Inside the dirty-water tank of a scrubber-dryer, air leaves through a 38 mm stainless pipe that rises, turns over and opens downward into a float valve, and spray from the tank's inlet must be kept from that valve. Measured from the rising pipe's axis and the height of its open end, the falling leg stands 120 mm ahead, the valve's cage is 66 mm across and reaches from 90 mm below that end to 22 mm above it, and dirty water leaves a pipe 116 mm behind and 255 mm to the left, 15 mm lower, aimed steeply down and forward. Pipe, valve and shield go in together through a 300 × 204 mm opening; the shield carries only spray, stands in dirty water with detergent, and is needed 400 times a year.

Spray comes from behind and from the left, so the valve needs a screen at its back and its left, with the front open for air. I roll a strip of 1 mm stainless 304 to a radius of 79 mm over 160 degrees. Its centre lies midway between the two legs of the pipe, so its hollow side just touches the back of the rising pipe, and one weld there holds it. No bracket is needed.

The strip is 115 mm high. It reaches from 90 mm below the pipe's open end to 25 mm above it, and so covers the cage's whole height and the height at which the water comes in. Its middle faces 45 degrees to the left of straight back. If it faced straight back, its left end would hide only about half of the cage's width from the inlet; if it sat 46 mm higher, 46 mm of the cage would hang below its lower edge, where water aimed down gets through. Turned and set so, it hides the whole cage from the inlet and still touches the rising pipe, 48 mm from its right end. A stray splash off the tank's walls can still come in by the open front and right.

With the valve in place the set measures about 126 × 173 mm, and passes the opening. The load is only spray, so 1 mm is enough. The blank is a plain rectangle cut by laser, then rolled. Pipe and shield are pickled and passivated after welding, as the weld's heat tint would rust in dirty water.

CAD program (FreeCAD, mm):

```python
"""Baffle. The origin lies on the strip's own axis, 60 mm ahead of the rising pipe's axis, at the level of the floor
that the machine stands on; the pipe's open end is at z = 774. +y points to the rear, +x to the left."""

import FreeCAD as App
import Part
from FreeCAD import Vector

PIPE_D = 38
PIPE_BEND = 60
BAFFLE_Z = (684, 799)  # from the foot of the valve's cage to just above its collar
BAFFLE_TURN = 45  # degrees to the left, toward the tank's inlet


def hoop(r, t, span, low, high):
    """A strip rolled about z, with its middle toward +y."""
    base, axis = Vector(0, 0, low), Vector(0, 0, 1)
    outer = Part.makeCylinder(r + t, high - low, base, axis, span)
    inner = Part.makeCylinder(r, high - low, base, axis)
    return outer.cut(inner).rotated(Vector(0, 0, 0), axis, 90 - span / 2)


strip = hoop(PIPE_BEND + PIPE_D / 2, 1, 160, *BAFFLE_Z)  # keeps the spray from the float

result = strip.rotated(Vector(0, 0, 0), Vector(0, 0, 1), -BAFFLE_TURN)
Part.show(result)
```
